A truck's navigation lidar stands on a sensor head above an electronics case, with a camera between them. Two uprights carry the head. This is the one on the near side, at -y. x is along the truck, y from its centre, z above the floor, in mm.

- Case roof: z = 1760, with M5 threads at x = 345 and 430, y = -108.
- The case's lid overlaps the roof from x = 452 to 497, is 2 high and must still come off.
- Head: underside at z = 1945, with M5 threads at x = 356 and 496, y = -57.
- Camera: x = 360 to 454, y = -65 to 65, up to z = 1880, looking toward +x.
- Head, lidar and lamp weigh about 3.2 kg on both uprights; sway blurs the map.
- 200 a year.

The weight is small, so stiffness decides. I bend a Z from 3 mm DC01: a foot outward on the roof, a wall 185 high, and a flange inward under the head. The wall is 194 long, so along the truck it is very stiff. Sideways, two such walls held at top and bottom give about 360 N/mm, which with 3.2 kg is some 50 Hz at best.

The wall's inner face is at y = -87, which leaves 22 beside the camera. The foot turns outward, so a key reaches its screws from above. The top flange ends at y = -45, 62 above the camera.

From x = 446 on, the lowest 20 mm are cut away with a 5 radius, and the case's lid slides out beneath. That shortens the foot to 120, still enough for both screws. All four holes are 5.5, so the head can settle before it is tightened. The part is laser cut and takes two bends.

CAD program (OpenSCAD, mm):

```openscad
// Pedestal near.

$fn = 96;

MODULE_Z = [1415, 1760];
PEDESTAL_X = [326, 520];
PEDESTAL_HALF = 90;
PEDESTAL_TOP = 1945;
HEAD_AT = 426;
CLEAR = 5.5;  // M5

s = -1;
PEDESTAL_SCREWS = [for (x = [345, 430]) [x, s * 108]];
HEAD_SCREWS = [for (a = [-1, 1]) [a * 70, s * 57]];

t = 3;  // sheet thickness
r = 3;  // inner bend radius
y = PEDESTAL_HALF - t / 2;
low = MODULE_Z[1] + t / 2;
top = PEDESTAL_TOP - t / 2;

// Centres of the two bends, in y and z
foot_bend = [s * (y + t / 2 + r), low + t / 2 + r];
head_bend = [s * (y - t / 2 - r), top - t / 2 - r];

function arc(centre, radius, from, to, steps = 24) =
    [for (i = [0 : steps])
        let (a = from + (to - from) * i / steps)
        centre + radius * [cos(a), sin(a)]];

// The section of the bent sheet: foot, web and head flange
module section() {
    polygon(concat(
        [[s * (y + 32), low - t / 2]],
        arc(foot_bend, r + t, 270, 360),
        arc(head_bend, r, 180, 90),
        [[s * 45, top - t / 2], [s * 45, top + t / 2]],
        arc(head_bend, r + t, 90, 180),
        arc(foot_bend, r, 0, -90),
        [[s * (y + 32), low + t / 2]]
    ));
}

module lid_clearance() {
    rotate([90, 0, 0])
        linear_extrude(height = 300, center = true)
            offset(r = 5) offset(delta = -5)
                translate([446, MODULE_Z[1] - 20])
                    square([PEDESTAL_X[1] + 20 - 446, 40]);
}

module drill(at, z) {
    for (p = at)
        translate([p[0], p[1], z - 5])
            cylinder(d = CLEAR, h = 10);
}

difference() {
    translate([PEDESTAL_X[0], 0, 0])
        rotate([90, 0, 90])
            linear_extrude(height = PEDESTAL_X[1] - PEDESTAL_X[0])
                section();
    lid_clearance();  // clears the lid
    drill(PEDESTAL_SCREWS, low);
    drill([for (p = HEAD_SCREWS) [HEAD_AT + p[0], p[1]]], top);
}
```
